On a bait boat's aft deck, a loop of fishing line hangs on an upright pin. A solenoid below draws the pin down 5 mm and the loop slips off. Design the pin; 6,000 a year, in rain and lake water.

Heights are from the deck's top, with the pin up. The solenoid's plunger has an M3 thread from -13 to -6.4. Above it come a 1 mm washer and an M3 nut, up to -3. The cuff of a rubber diaphragm grips the pin from -3 to 0.2, and is held from above by a DIN 6799 clip of size 2.3, 0.6 mm thick. A push button with a 2.92 mm bore is pressed on between the clip and 9.

From 9 to 19 the pin runs in a 3.3 mm guide hole. The line's mouth crosses this from 12.5 to 15.3: closed with the pin up, quite open with it down. The solenoid starts with 9 N.

The mouth sets the length. Up, the tip must stand above 15.3 mm; drawn down by 5 mm it must lie below 12.5, so it has to be under 17.5 when up. I put it at 17. That closes the mouth by 1.7 mm and opens it with 0.5 mm to spare.

The lower end is at -12. The pin is therefore 29 mm long, and its first 9 mm take the M3 thread: 5.6 mm in the plunger, the rest for washer and nut.

Everything fits one diameter of 3 mm, so it is turned from bright bar and needs no shoulder. The clip does that work, in a groove 0.7 mm wide and 2.3 mm across that starts at 0.2 mm. There 9 N makes only 2.2 MPa.

The tip has a 0.6 mm chamfer, to find the guide hole again above the mouth. Stainless 303 cuts well and resists lake water.

CAD program (build123d, mm):

```python
"""Rig pin, drawn upward from its threaded end at z = 0, which lies 12 mm below the deck's top when the pin is up."""

from build123d import *

WALL = 3
RIG_PIN = (3, 29, 9)
RIG_CLIP = (2.3, 6, 0.6)
RIG_CLIP_Z = 0.2
RIG_GROOVE = [WALL + RIG_PIN[2] + RIG_CLIP_Z + z for z in (0, 0.7)]  # from the pin's threaded end
UP = (Align.CENTER, Align.CENTER, Align.MIN)


def pin(d, z0, z1):
    return Solid.make_cylinder(d / 2, abs(z1 - z0), Plane((0, 0, min(z0, z1))))


def edges_above(part, z):
    return [edge for edge in part.edges() if edge.bounding_box().min.Z > z - 0.01]


def edges_below(part, z):
    return [edge for edge in part.edges() if edge.bounding_box().max.Z < z + 0.01]


with BuildPart() as rig_pin:
    Cylinder(RIG_PIN[0] / 2, RIG_PIN[1], align=UP)
    chamfer(edges_below(rig_pin, 0), 0.3)
    chamfer(edges_above(rig_pin, RIG_PIN[1]), 0.6)
    add(pin(RIG_PIN[0] + 1, *RIG_GROOVE) - pin(RIG_CLIP[0], *RIG_GROOVE), mode=Mode.SUBTRACT)

result = rig_pin.part
```
